In a tube port this piece shuts a rubber seal into its room, leads the tube into it, and stops a toothed spring ring when the tube is released. From the step that it sits on, in a 10 mm H7 bore with a 9.3 mm opening below, the spring ring's rim (9.6 to 10.4 mm across) must stop at a height of 3 mm; its ten teeth then reach 1.4 mm below that height, and about 1.8 mm once they are opened to 6.4 mm. The tube measures up to 6.1 mm and may arrive tilted, the forces are a finger's push, nothing may work loose in service, and 50,000 are wanted a year.

The ring is 3 mm high, so that its top face is the stop. It is 10.035 mm across, an interference fit that needs no screw or glue, with a short taper to start it straight.

Inside, a cone at 30 degrees to the axis narrows from 9.4 to 6.4 mm. It does two jobs: it steers a tilted tube to the seal, and it gives the teeth room to open. At 1.8 mm down it is still 7.3 mm across, outside the opened teeth. The mouth leaves a top face 0.3 mm wide, enough to carry the rim near its inner edge while letting it roll. Below the cone a 0.4 mm land at 6.4 mm clears the largest tube by 0.15 mm a side and covers the seal.

I turn it from free-cutting brass. It lies hidden in the port, so it is left unplated.

CAD program (CadQuery, mm):

```python
"""Back ring."""

from math import radians, tan
import cadquery as cq

PRESS = 0.035
PRESS_LEAD_D, PRESS_LEAD_L = 0.2, 0.4  # the taper that starts the ring in its bore: off the diameter, and its length
FUNNEL_ANGLE = 30  # to the axis, for the cone that leads a tilted tube to the seal
BACK_SEAT_D = 10  # H7, for the back ring
BACK_RING_ID, BACK_RING_H = 6.4, 3
BACK_RING_MOUTH_D = 9.4  # the gripping ring rolls on this edge, and its teeth open into the funnel
FUNNEL = radians(FUNNEL_ANGLE)
BACK_RING_LAND = BACK_RING_H - (BACK_RING_MOUTH_D - BACK_RING_ID) / 2 / tan(FUNNEL)

outer_d = BACK_SEAT_D + PRESS
result = (
    cq.Workplane("XZ")
    .polyline([
        (BACK_RING_ID / 2, 0),
        ((outer_d - PRESS_LEAD_D) / 2, 0),
        (outer_d / 2, PRESS_LEAD_L),
        (outer_d / 2, BACK_RING_H),
        (BACK_RING_MOUTH_D / 2, BACK_RING_H),
        (BACK_RING_ID / 2, BACK_RING_LAND),
    ])
    .close()
    .revolve(360, (0, 0, 0), (0, 1, 0))
)
```
